The tips of a fan wheel's seven blades need a rotating outer cone to stop air leaking over them. Set the datum at the tips' front corner on the wheel's axis and measure rearward. The tips lie on a straight cone from radius 84 mm at 0 to radius 98 mm at 28 mm, and the new part is joined to them there; they are PA6-GF30. Ahead stands a fixed inlet nozzle. Its end, 6 mm ahead of the datum, has an outer radius of 81.6 mm, flaring to 82.3 mm at 9 mm ahead. The fixed duct outside has a radius of 105 mm. The wheel turns at 2,600 rpm, in air up to 55 °C. Leakage between nozzle and wheel should be small, but they must never touch. Quantity: 60,000 a year.

Welding to the blades settles the material: the same PA6-GF30 V0. As a separate ring it is a simple turned shape that opens from a two-part mould, parted and gated at its wide rim.

The inside follows the tips' cone exactly and runs about 1 mm past their rear corner. In front, a nearly straight collar reaches 9 mm ahead, so it overlaps the nozzle's end by 3 mm and leaking air has to turn back on itself. The gap there is 2.3 mm at the nozzle's end and 1.4 mm at the collar's rim. That closest point depends on good centring.

The wall is about 2 mm. At the rim, radius 100.4 mm, the speed is 27 m/s, and the hoop stress is density times speed squared: 1,400 × 27² = 1.0 MPa, so spin doesn't call for more. The rim clears the duct by over 4 mm.

CAD program (CadQuery, mm):

```python
"""Impeller shroud. The wheel's outer cone, welded to the blades' tips, so that both draw from two-plate moulds.

Drawn with z rearward along the wheel's axis; the tips' front corner is at z = 22, not at the origin.
"""

import cadquery as cq

WALL = 2
COLLAR_Z = 13
TIP = (cq.Vector(84, 22), cq.Vector(98, 50))

(r0, z0, _), (r1, z1, _) = TIP[0].toTuple(), (TIP[0] + (TIP[1] - TIP[0]) * 1.04).toTuple()

# An (r, z) section revolved about z.
result = (
    cq.Workplane("XZ")
    .polyline([
        (r0 - 0.15, COLLAR_Z),
        (r0 + WALL, COLLAR_Z),
        (r0 + WALL + 0.15, z0 - 0.5),
        (r1 + 1.8, z1 - 1),
        (r1 + 1.8, z1),
        (r1, z1),
        (r0, z0),
    ])
    .close()
    .revolve(360, (0, 0, 0), (0, 1, 0))
)
```
